One weld-in threaded socket is to serve all G3/4 connections in the shells and dished heads of a machine's pressure vessels, and the one in its silencer: 13 a machine, 1,950 a year. It goes into 40 mm holes in steel walls 3 to 8 mm thick, and on the tanks' sides its outer face stands 18 mm off the wall. The fittings have G3/4 studs 14 mm long, and seal on the outer face with rings of up to 32 mm outside diameter or with hexagons 32 mm across flats. Pressure reaches 1.1 MPa and on some sockets swings every two minutes. Dry air and nitrogen pass through.

With 1,950 a year, one plain shape for all places pays: a bush turned from bar, drilled, tapped and parted off.

The diameter is 40 mm to fill the hole. Around the G3/4 thread that leaves a wall of (40 - 26.4) / 2 = 6.8 mm, far more than 1.1 MPa needs, but useful against weld heat and the pull of a spanner.

Both outer edges have a 1 mm chamfer. The face is then 38 mm across and still carries a 32 mm hexagon, which measures 37 mm over its corners.

It is 30 mm long. With 18 mm outside a tank's wall, 12 mm remain to pass through it. The thread runs right through, so either end can face outward and the 14 mm stud never bottoms.

P355 is a weldable pressure vessel steel, suited to the swinging load at the weld.

CAD program (CadQuery, mm):

```python
"""Vessel socket."""

import cadquery as cq

G34 = (26.441, 1.814)
SOCKET_D = 40
SOCKET_L = 30

result = (
    cq.Workplane("XY")
    .circle(SOCKET_D / 2)
    .extrude(-SOCKET_L)
    .edges("%CIRCLE")
    .chamfer(1)
    .faces(">Z")
    .workplane(origin=(0, 0, 0))
    .hole(G34[0])
)
```
